Water leaves a mister's pump by a fixed outlet pipe, which also aims the spray. Zero is the centre of the pipe's foot, with z up and x forward. The foot stands in a socket 6.0 mm across and 6.3 mm deep. A hollow tenon rises inside it, 4.8 mm across at the foot and 4.5 mm at its top, z 13.5. A saddle supports the pipe's back from z 11.3. The pipe ends at x 32.8, z 35.2, pointing 23° above the horizontal. There a nozzle's 4.8 mm plug enters 7 mm, and the nozzle reaches 11.7 mm beyond the end. Someone may knock the nozzle's tip with 10 N. Inside is tap water at 0.3 MPa. The look is dark metal. We use 200,000 a year.

Between socket and tenon there is room for a wall of about half a millimetre, which points to drawn tube: brass C260, 5.9 mm outside with a 0.5 mm wall. That leaves 0.1 mm of play on each seat for epoxy.

The knock confirms the metal. 10 N acts up to 55 mm from the socket's mouth, and 550 Nmm on a section modulus of 10.6 mm³ gives 52 MPa. That is light for brass, but over the yield of ABS.

The tube is cut, bent once over a mandrel and plated. A turn of 67° at 11 mm radius, nearly two diameters, starts 14 mm above the foot, just past the tenon's top, so the tube slides down over the tenon freely. The bore stays smooth from end to end.

CAD program (CadQuery, mm):

```python
"""Spout. Zero here is the centre of the socket's mouth, 6.3 mm above the pipe's foot; z is up and forward is -x."""

from math import cos, radians, sin, tan
import cadquery as cq

SOCKET_L = 6.3
SPOUT_D, SPOUT_RISE, SPOUT_ANGLE, SPOUT_BEND, SPOUT_L = 5.9, 15, 23, 11, 37.8
SPOUT_WALL = 0.5
FLARE_L = 2.2
KNEE = cq.Vector(0, 0, SPOUT_RISE)
AIM = cq.Vector(-cos(radians(SPOUT_ANGLE)), 0, sin(radians(SPOUT_ANGLE)))

# distance from the knee to each end of the bend
BEND_L = SPOUT_BEND * tan(radians(90 - SPOUT_ANGLE) / 2)
bend_end = KNEE + AIM * BEND_L
tip = KNEE + AIM * (SPOUT_L - FLARE_L)

path = (
    cq.Workplane("XZ")
    .moveTo(0, -SOCKET_L)
    .lineTo(0, SPOUT_RISE - BEND_L)
    .tangentArcPoint((bend_end.x, bend_end.z), relative=False)
    .lineTo(tip.x, tip.z)
    .wire()
)

spout = (
    cq.Workplane("XY", origin=(0, 0, -SOCKET_L))
    .circle(SPOUT_D / 2)
    .circle(SPOUT_D / 2 - SPOUT_WALL)
    .sweep(path)
)

result = spout
```
